A small depth wheel on a hoe turns on a fixed 20 mm axle bolt, in sealed 6204 bearings. Between each bearing and the wheel's fork, this part fills the gap and keeps soil off the seal. From the bearing's outer face, the fork's inner face is 20 mm away, and the face of the turning hub, 60 mm across, lies 1 mm back. The bearing's inner ring is 28.6 mm across; nothing fixed may touch the outer ring or the hub. The axle bolt clamps fork, spacers and inner rings into one stack. The wheel runs at 200 rpm in dust and mud. Yearly number: 600.

The part has two jobs, to pass the clamping force and to cover the bearing, and one turned piece does both. Its length is exactly the 20 mm gap, so the fork plates aren't bent when the bolt is tightened.

The core is 28 mm across with a 20.5 mm bore. It therefore bears on the 28.6 mm inner ring only and slips over the bolt. Its end at the fork is 27 mm across inside the chamfer, which leaves 242 mm² for the clamping force. The usual 400 N m for an M20 bolt of class 8.8 would put about 100 kN on that, or 410 MPa, and S355 yields at 355 MPa. In the fitting instructions I therefore limit the axle bolt to 150 N m, which gives about 38 kN and 155 MPa; with a locknut the bolt needs no more. A thin collar, 60 mm across and 2 mm thick, stands in front of the bearing. A 1 mm step at the end holds it off, so it clears the bearing by 1 mm and the hub's face by 2 mm. The collar matches the hub's diameter, and soil has to find its way in through that narrow gap.

I turn it from S355 bar, drill it, and zinc plate it, which adds too little thickness to upset the stack.

The part in build123d (millimetres):

```python
"""Dust spacer."""

from build123d import *

CLEAR = {4: 4.5, 5: 5.5, 6: 6.6, 8: 9, 10: 11, 12: 13, 16: 17, 20: 20.5}  # holes for bolts
BREAK = 1
FINE_BREAK = 0.5
WHEEL_HUB = (60, 70)
FORK_GAP = 110
SPACER_D, DUST_CAP, DUST_GAP = 28, (WHEEL_HUB[0], 2), 1  # the cap stands so far off the bearing
DUST_SPACER = ((SPACER_D, DUST_GAP), DUST_CAP, (SPACER_D, (FORK_GAP - WHEEL_HUB[1]) / 2 - DUST_CAP[1] - DUST_GAP))  # axle bolt at 150 N m, no more: 38 kN load the end at the fork to 155 MPa


def length_of(steps):
    return sum(length for _, length in steps)


def contour(steps, edge=BREAK):
    """Radius and height along a turned outside, with both ends chamfered."""
    points, z = [], 0
    for d, length in steps:
        points += [(d / 2, z), (d / 2, z + length)]
        z += length
    first, last = (min(edge, step[1] / 4) for step in (steps[0], steps[-1]))
    (r0, _), (r1, _) = points[0], points[-1]
    return [(r0 - first, 0), (r0, first), *points[1:-1], (r1, z - last), (r1 - last, z)]


def outline(*corners):
    """A polygon; a corner's third number is its radius."""
    with BuildSketch() as sketch:
        with BuildLine():
            Polyline([corner[:2] for corner in corners], close=True)
        make_face()
        for x, y, radius in (corner for corner in corners if corner[2:]):
            fillet(sketch.vertices().sort_by_distance((x, y))[0], radius)
    return sketch.sketch


def half(*corners):
    """Half a section through the z axis, to revolve."""
    with BuildSketch(Plane.XZ) as sketch:
        add(outline(*corners))
    return sketch.sketch


def turned(steps, hole=0, edge=BREAK):
    return half((hole / 2, 0), *contour(steps, edge), (hole / 2, length_of(steps)))


with BuildPart() as part:
    revolve(turned(DUST_SPACER, CLEAR[20], FINE_BREAK), Axis.Z)

result = part.part
```
